- Anchors four M4 screws beneath a 2 mm plastic deck. They hold the bracket of a side float.
- Datum: the middle of the screw pattern. Screws at (±12, ±14), x outboard.
- The bracket pries: the two outboard screws pull up with about 320 N each, the two inboard ones with about 110 N.
- The deck's underside is flat for 54 mm across y, and from x = -25 to 24. Beyond that it curves up, away from the plate, but outboard it turns down to the hull joint.
- Screws are driven from above, with the underside closed off.
- No leak through the threads; salt air, 70 °C.
- 600 a year.

The four screws pull about 860 N together. On bare 2 mm plastic that would bear on four small rings, so the plate covers nearly all the flat there is: 46 x 50 mm, against limits of 49 and 54. Averaged over the 2,180 mm² that corners and holes leave, the deck sees 0.39 MPa.

It is 4 mm 6061 aluminium, because the load is uneven. The outboard screws are only 11 mm from the plate's edge, and a stiff plate brings the area further inboard into play.

The holes are 5.4 mm and take closed clinch nuts. These cannot turn when the screws are driven from above, and no water passes through their threads. The plate itself is bonded to the deck over its whole face with methacrylate adhesive, before the underside is closed off. The bond holds it up while the screws are out, and stops water creeping from the screw holes between deck and plate. Laser cutting suits a plain rectangle with four holes. The 6 mm corners do not dig into the plastic, and anodising protects it from salt.

The part in FreeCAD (millimetres):

```python
"""Pad backing. X runs outboard and Z up; the middle of the screw pattern is at x = -60, and the face at z = 4 meets the deck."""

import FreeCAD as App
import Part
from FreeCAD import Vector

BLIND_NUTS = {4: (5.4, 7.9, 5.2), 5: (6.4, 8.7, 6)}  # closed self-clinching nuts, so that no thread leads water in: hole, flange, barrel
BACKING_R = 6
PAD_BACKING = (46, 50, 4)
ARM_SCREW_PITCH = 28
PAD_SCREWS_X = (-72, -48)
SIDES = (1, -1)  # the screws lie on both sides of the x axis
PAD_HOLES = [(x, side * ARM_SCREW_PITCH / 2) for x in PAD_SCREWS_X for side in SIDES]
size = PAD_BACKING
holes = PAD_HOLES
d = BLIND_NUTS[4][0]
middle = (sum(PAD_SCREWS_X) / 2, 0)

backing = Part.makeBox(*size, Vector(middle[0] - size[0] / 2, middle[1] - size[1] / 2, 0))
corners = [e for e in backing.Edges if e.BoundBox.ZLength > size[2] / 2]
backing = backing.makeFillet(BACKING_R, corners)
backing = backing.cut([Part.makeCylinder(d / 2, size[2] + 2, Vector(x, y, -1)) for x, y in holes])

result = backing
Part.show(result)
```
